The last and most loaded small gear in a solar tracker's gearbox drives the output gear: 34 teeth, module 0.6, 25 degree pressure angle, profile shift -0.25, at 13.2 mm centres. It turns freely on a fixed 2.5 mm hardened pin. Count heights from the pinion of another stage on the same pin, on which it rests; the lid is 9.8 mm up. The output gear's teeth lie from 3.6 to 9.4 mm. A driving gear with a 4.3 mm bore, 2.8 mm wide, must be fast on it from 0.3 to 3.1 mm. A jam puts 5 N m on the output gear, with grease all round. Each tracker holds two, so 6,000 a year.

In a jam the teeth carry 5/0.0102 = 490 N, and the part passes 5/3.4 = 1.47 N m. The centre distance leaves ten teeth. A shift of +0.25 thickens their roots, and a tip shortened to 0.9 modules keeps a land on top.

Between the tooth roots and the 2.55 mm bore only 1.1 mm of metal remains. I therefore hob it from 16MnCr5 and case-harden it, for a hard surface over a tough core.

The teeth are 6.5 mm long and overlap the output gear at both ends. Beside them is a ground seat of 4.335 mm, 3.1 mm long: 2.8 mm for the driving gear, pressed on with 0.035 mm, and 0.3 mm that keeps that gear off the pinion below. The overall length of 9.6 mm leaves 0.2 mm of end play. The bore has 0.05 mm over the pin, because the press fit closes it slightly.

The model, in CadQuery:

```python
"""Final pinion, drawn upside down: z = 0 is its toothed end, 9.6 mm up in the brief, and +z points down to the pinion on which it rests."""

import cadquery as cq
from math import acos, asin, cos, degrees, pi, radians, sin, sqrt, tan

LEAD_IN = 0.3  # chamfer on the seat's free end
PIN_D = 2.5
PRESSURE_ANGLE = 25  # of the spur stages, for stout roots
ROOT_FILLET = 0.3  # modules
BACKLASH = 0.025  # off each tooth
FINAL_MODULE = 0.6
FINAL_TEETH = 10
SHIFT = 0.25  # plus on the pinions, minus on the gears
PINION_ADDENDUM = 0.9  # modules; keeps a land on the tips
GEAR_BORE = 4.3  # spur gears and worm wheel, pressed on their pinions
GEAR_W = 2.8
PINION_BORE = PIN_D + 0.05
FINAL_PINION_W = 6.5
FINAL_PRESS = 0.035
THRUST_BOSS = 0.3  # under the final gear, where it rests on the first pinion


def polar(r, angle):
    return r * cos(radians(angle)), r * sin(radians(angle))


def gear_outline(module, teeth, shift, addendum):
    """Involute teeth with filleted roots, the first one centred on +x."""
    pitch = module * teeth / 2
    pressure = radians(PRESSURE_ANGLE)
    base, tip, root = pitch * cos(pressure), pitch + module * (addendum + shift), pitch - module * (1.25 - shift)
    involute = lambda angle: tan(angle) - angle
    at_pitch = (pi / 2 + 2 * shift * tan(pressure)) / teeth - BACKLASH / pitch / 2
    half = lambda r: degrees(at_pitch + involute(pressure) - involute(acos(min(base / r, 1))))
    blend = ROOT_FILLET * module
    # the fillet runs into a radial flank under the involute
    start, foot = sqrt((root + blend) ** 2 - blend**2), half(base) + degrees(asin(blend / (root + blend)))
    radii = [base + (tip - base) * (k / 4) ** 1.5 for k in range(5)]

    outline = cq.Workplane("XY").moveTo(*polar(root, -foot))
    for k in range(teeth):
        a = 360 * k / teeth
        outline = (
            outline.radiusArc(polar(start, a - half(base)), blend)
            .lineTo(*polar(base, a - half(base)))
            .spline([polar(r, a - half(r)) for r in radii[1:]], includeCurrent=True)
            .threePointArc(polar(tip, a), polar(tip, a + half(tip)))
            .spline([polar(r, a + half(r)) for r in radii[-2::-1]], includeCurrent=True)
            .lineTo(*polar(start, a + half(base)))
            .radiusArc(polar(root, a + foot), blend)
            .threePointArc(polar(root, a + 180 / teeth), polar(root, a + 360 / teeth - foot))
        )
    return outline.close()


FINAL_PINION = (FINAL_MODULE, FINAL_TEETH, SHIFT, PINION_ADDENDUM)
width = FINAL_PINION_W
seat_l = GEAR_W + THRUST_BOSS
press = FINAL_PRESS

seat = (
    cq.Workplane("XY")
    .circle((GEAR_BORE + press) / 2)
    .extrude(width + seat_l)
    .faces(">Z")
    .edges()
    .chamfer(LEAD_IN)
)

result = (
    gear_outline(*FINAL_PINION)
    .extrude(width)
    .union(seat)
    .faces(">Z")
    .workplane(origin=(0, 0, 0))
    .hole(PINION_BORE)
)
```
